A 1 kg foam airplane lands on its belly. It touches mown grass with two narrow fins and a launch grip, all of soft foam, and needs hard-wearing pieces on them: one under each fin and two in line under the grip, 6,000 a year in all.

- The feet are flat. A fin's foot is about 48 mm long and, at its widest, about 7 mm wide; the grip's is wider, and gives each piece 45 mm of length.
- Landing shock of 10 g, taken first by the two fins: 49 N on each piece. Keep the pressure on the foam below 0.3 MPa.
- It slides forward over damp grass, soil and the odd stone, and may be dragged backward by hand. It must not catch.
- It must sit straight on the foot when it is fitted.

Sliding over grit calls for a tough, slippery plastic, and 6,000 a year pay for a mould: PA6, injection-moulded.

The foam sets the size. The upper face is a round-ended bar of 44 × 7 mm, or 297 mm². The foot narrows toward its front and covers about nine tenths of that, so 49 N gives 0.18 MPa. It fits the narrow foot of the fin, and so one piece serves all four places.

It is 2.5 mm thick, and its edges slope in by 30° from the vertical all round. The sole is thus about 41 × 4 mm, with a ramp at either end, and digs in neither forward nor backward. The slope also lets the sole draw from the cavity.

Two pegs, 24 mm apart and 2.5 mm high, enter holes in the foam and keep the skid straight while it is bonded. They taper from 3.2 to 1.4 mm across, which centres them and gives draft. The gate is on the tip of a peg, where its mark is buried.

The part in build123d (millimetres):

```python
"""Skid. A runner with ramped ends, which two pegs locate in the foam."""

from build123d import *

SKID_L, SKID_W, SKID_T, SKID_RAMP, SKID_PEGS = 44, 7, 2.5, 30, 24


def skid_pegs():
    return [Solid.make_cone(1.6, 0.7, 2.5, Plane((0, y * SKID_PEGS / 2, SKID_T))) for y in (1, -1)]


with BuildPart() as part:
    with BuildSketch(Plane.XY.offset(SKID_T)):
        SlotOverall(SKID_L, SKID_W, rotation=90)
    extrude(amount=-SKID_T, taper=SKID_RAMP)
    add(skid_pegs())

result = part.part
```
